Four push buttons release a robot's brakes by hand. They sit behind a cover plate that is hosed down, and water must not reach them, yet a finger must still work them.

- Buttons lie in a row at x = ±16 and ±48 mm. Their 10 mm plungers end 0.4 mm below the cover's outer face, in holes of 14 mm.
- Outside lies a guard plate, 156 × 28 mm with round ends, with 16 mm holes over the buttons.
- M4 screws at x = ±32 and ±68 pull the guard toward the cover. Their threads run right through the cover, and they go in with a locking and sealing compound.
- This part goes between the two plates and has to seal round every button and every screw.
- Target IP67; the buttons are used rarely, by a bare fingertip.
- One per robot, 200 a year.

One sheet can be both seal and key cap. It is 1.5 mm NBR with no holes over the buttons: the finger bends it through the guard's 16 mm hole and pushes the plunger 0.4 mm behind it. Four separate caps would mean four more joints to keep tight.

The outline repeats the guard, 156 × 28 mm, so the whole sheet is clamped. That leaves a 6 mm band of squeezed rubber beside each button hole. Between a button hole and the nearest screw hole there is still 5.7 mm. The sheet stops water that creeps between the plates, but not water that follows a screw down through its 4.5 mm hole: the compound in the thread stops that, so no screw may go in dry.

The only cuts are the outline and four 4.5 mm screw holes, all made by laser from flat sheet. At 200 a year a moulded keypad would not repay its tool.

CAD program (OpenSCAD, mm):

```openscad
// Button membrane.

$fn = 96;

GASKET = 1.5;
GUARD_POINTS = [for (u = [-68, -32, 32, 68]) [u, 0]];
eps = 0.01;

module oval(x0, y0, x1, y1, width) {
    hull() {
        translate([x0, y0]) circle(d = width);
        translate([x1, y1]) circle(d = width);
    }
}

// A flat blank with round holes of one diameter; the children are its outline.
module plate(thick, points, d) {
    difference() {
        linear_extrude(thick) children();
        for (p = points)
            translate([p[0], p[1], -eps])
                cylinder(d = d, h = thick + 2 * eps);
    }
}

plate(GASKET, GUARD_POINTS, 4.5)
    oval(-64, 0, 64, 0, 28);
```
